When an inspection ROV is lifted from the sea, its 6.5 mm braided rope pulls on a small fitting at the stern with up to 250 N, about 15° off the fitting's axis. The fitting screws on to an M5 stud that stands 6 mm out of a post 11 mm across flats. The rope's end has a crimped sleeve, 9 mm across and 5 mm long, which must not pull through or stick out; 60 fittings a year go into salt water.

A block with three holes does this job, so I saw it from 14 × 12 mm bar of 6061, 20 mm long, then drill it, round one mouth with a radius cutter, and tumble and anodise it. A forked or forged eye would add work and no function.

The M5 thread comes up from below and ends in the cross hole, whose axis is 14 mm up. That leaves 10.5 mm of thread, more than the stud needs.

The cross hole is 7 mm, an easy fit for the rope. On one side it opens to 9.5 mm for a depth of 5 mm, so the sleeve sits inside and bears on the cone that the drill leaves.

At the other mouth the loaded rope turns up by at least 75°. Tumbling takes off little more than the burr, and so sharp an edge would chafe the rope at every lift, so I round that mouth to a 2 mm radius. It is then 11 mm wide, which leaves 0.5 mm of flat face over it and at each side.

Over the 7 mm hole, 2.5 mm of metal remains along the 6 mm between the cone and the rounded mouth. Taken as a clamped strip, it sees (250 × 7 / 8) / (6 × 2.5² / 6) = 35 MPa, far below the alloy's yield.

The model, in FreeCAD:

```python
"""Bridle eye."""

import FreeCAD as App
import Part
from FreeCAD import Vector

CLEVIS = (14, 12, 20)
ROPE_HOLE = 7
ROPE_MOUTH_R = 2  # the loaded rope turns up over this mouth
ROPE_STOP_D = 9.5
ROPE_STOP_L = 5

CLEVIS_EYE_Z = 14
ROPE_STOP_SEAT = Vector(-CLEVIS[0] / 2, 0, CLEVIS_EYE_Z)  # for the sleeve crimped on the rope's end
INWARD = Vector(1, 0, 0)

r = ROPE_STOP_D / 2
drilled = Part.makeCylinder(r, ROPE_STOP_L, ROPE_STOP_SEAT, INWARD).fuse(
    Part.makeCone(r, 0, 0.6 * r, ROPE_STOP_SEAT + INWARD * ROPE_STOP_L, INWARD)
)

eye = Part.makeBox(*CLEVIS, Vector(-CLEVIS[0] / 2, -CLEVIS[1] / 2, 0))
eye = eye.cut(Part.makeCylinder(5 / 2, CLEVIS_EYE_Z))
eye = eye.cut(Part.makeCylinder(ROPE_HOLE / 2, 2 * CLEVIS[0], Vector(-CLEVIS[0], 0, CLEVIS_EYE_Z), INWARD))
eye = eye.cut(drilled)

mouth = [
    e for e in eye.Edges
    if isinstance(e.Curve, Part.Circle) and abs(e.CenterOfMass.x - CLEVIS[0] / 2) < 1e-4
]
eye = eye.makeFillet(ROPE_MOUTH_R, mouth)

result = eye
Part.show(result)
```
